- Closes one end of the box behind a cable fairlead, against mud and hands.
- Datum: the reel's axis; x across from the machine's centreline, y rearward, z up.
- The front plate comes off with its rollers, and this part must come off with it. The plate's back is at y = -620. Its end edge, at x = 860, is straight from z = -113 to 42, with sloped corners beyond.
- The box's fixed top and bottom sheets end at x = 850. The top's underside is at z = 44, the bottom's upper face at z = -129. They reach back to y = -340 and -325.
- A round case of radius 280 lies behind.
- It carries no load but knocks from the roadway's side.
- 30 a year.

The part has to leave with the front plate, so it is welded to that plate alone and only stands in front of the fixed sheets' ends. It begins at x = 850, where they stop, and slides away forward without catching.

I use 10 mm S355. The plate stands out 280 mm from a single weld and takes the knocks at the machine's edge. Its outer face is flush with the front plate's edge, and its height of 155 mm matches the straight part of that edge, so nothing projects past the sloped corners.

That leaves a slot of 16 mm above the bottom sheet. At y = -340 the plate ends 60 mm short of the round case, with its two free corners rounded by 15 mm. It is laser-cut and flat.

By itself this plate keeps neither mud nor hands from the level wind. A hand passes the 60 mm gap into the box's open back, which reaches inward to the chain case's wall at x = 600. The level wind's chain runs inside at x = 440, 160 mm from there. A longer end plate would still leave the way in from above, between top sheet and round case. So I ask the chain case's designer to carry its outer wall, at x = 590 to 600, forward from its round edge to the front plate's back at y = -620, filling the 173 mm between the two sheets. Hands and mud that pass the gap then end in a pocket from x = 600 to 850, where nothing moves, and this plate stays as it is. The machine must not run without that wall.

The model, in OpenSCAD:

```openscad
// Fairlead far end. Drawn flat: x and y here are the brief's y and z, and z = 0 is the inner face, at the brief's x = 850.

$fn = 96;

FACE_Y = -620;
FACE_Z = [-135, 50];

END_T = 10;
END_Y = -340;
CORNER_R = 15;

module fairlead_far_end() {
    low = FACE_Z[0] + 22;
    high = FACE_Z[1] - 8;

    linear_extrude(END_T)
        hull() {
            // square corners at the face
            translate([FACE_Y, low])
                square([CORNER_R, high - low]);
            // rounded corners at the far side
            for (z = [low + CORNER_R, high - CORNER_R])
                translate([END_Y - CORNER_R, z])
                    circle(CORNER_R);
        }
}

fairlead_far_end();
```
